Three insulated power devices on a mains converter's board need cooling. Take x = 0 at the first device, with the air flowing along x, z = 0 at the board's top, and y = 0 at the plane of the devices' backs (devices on the +y side).

- Devices at x 0, -12 and -31, losing 5, 5 and 10 W; each has an M3 screw hole at z 19.8 and a tab 2.6 thick
- Device tops: z 23.1; screws are M3 x 6, driven along y
- Board: 1.6 mm thick, with holes for M3 x 6 screws from below at x 1 and -40, y -9.5
- Room: x -46 to 7.5, y -20.6 to 8 (above z 23.9 only from y -20.2, for the cover's flange), z up to 31.9
- The board is held only by its own posts, so the part must stand firmly by itself
- 40,000 a year

With air along x and all the devices in one row, a constant section does the whole job: extruded aluminium 6063, sawn to 50 mm, drilled and tapped.

- A 4 mm spine stands behind the devices and spreads the bridge's 10 W sideways.
- Seven fins, 1.2 mm thick at 4.4 mm pitch, reach 15 mm back from it. The top two also run 6 mm forward over the devices, where there is room above z 23.1. In all they offer roughly 110 cm² to the air. The device temperatures still need a test.
- The device holes lie midway between two fins, so drill and tap run out into a gap.
- A foot, 13 mm deep and 5 mm thick, takes the two screws from below. After the 1.6 mm board they have 4.4 mm of thread. The wide foot keeps the tall sink upright.

The top is at z 31.4, which leaves 0.5 mm below the limit.

The model, in OpenSCAD:

```openscad
/* PFC heat sink. The first device is at x = -46 here, so add 46 to x for the brief's; y and z are the same. */

$fn = 96;

M3 = 3;
SPINE = 4;
FOOT = [13, 5];
FOOT_SCREW = -9.5;
FIN_L = 15;
FIN_T = 1.2;
FIN_PITCH = 4.4;
FINS = 7;
EAVE = 6;
FILLET = 0.5;
DEVICE_Z = 4.5 * FIN_PITCH;
FET_X = [-46, -97.5, -109.5];
DIODE_X = -58;
BRIDGE_X = -77;
eps = 0.01;
FLAT = FIN_PITCH - FIN_T - 2 * FILLET + 2 * eps;  // bare spine between two fins' fillets

// A rectangle between its limits, in the section's y and z.
module bar(ys, zs) {
    translate([ys[0], zs[0]])
        square([ys[1] - ys[0], zs[1] - zs[0]]);
}

// Rounds the outer corners, then the inner ones.
module round_corners(r) {
    offset(r = -r) offset(delta = r)
        offset(r = r) offset(delta = -r)
            children();
}

module section() {
    bar([-SPINE, 0], [0, FINS * FIN_PITCH]);
    bar([-FOOT[0], 0], [0, FOOT[1]]);
    for (k = [1 : FINS])  // the top two run on over the devices
        bar([-SPINE - FIN_L, k > FINS - 2 ? EAVE : 0],
            [k * FIN_PITCH - FIN_T / 2, k * FIN_PITCH + FIN_T / 2]);
}

// Stops at the back of the spine, so the fin fillets stay whole behind it.
module device_hole() {
    intersection() {
        translate([0, eps, 0])
            rotate([90, 0, 0])
                cylinder(d = M3, h = SPINE + 2 * eps);
        union() {
            translate([-M3, -SPINE, -M3])
                cube([2 * M3, SPINE + 1, 2 * M3]);
            translate([-M3, -SPINE - 1, -FLAT / 2])
                cube([2 * M3, SPINE + 2, FLAT]);
        }
    }
}

module make_heat_sink(ends, devices, feet) {
    difference() {
        translate([ends[0], 0, 0])
            rotate([90, 0, 90])
                linear_extrude(height = ends[1] - ends[0])
                    round_corners(FILLET) section();

        for (x = devices)
            translate([x, 0, DEVICE_Z])
                device_hole();

        // foot holes
        for (x = feet)
            translate([x, FOOT_SCREW, -eps])
                cylinder(d = M3, h = FOOT[1] + 2 * eps);
    }
}

make_heat_sink(ends = [-90, -40], devices = [FET_X[0], DIODE_X, BRIDGE_X], feet = [-45, -86]);
```
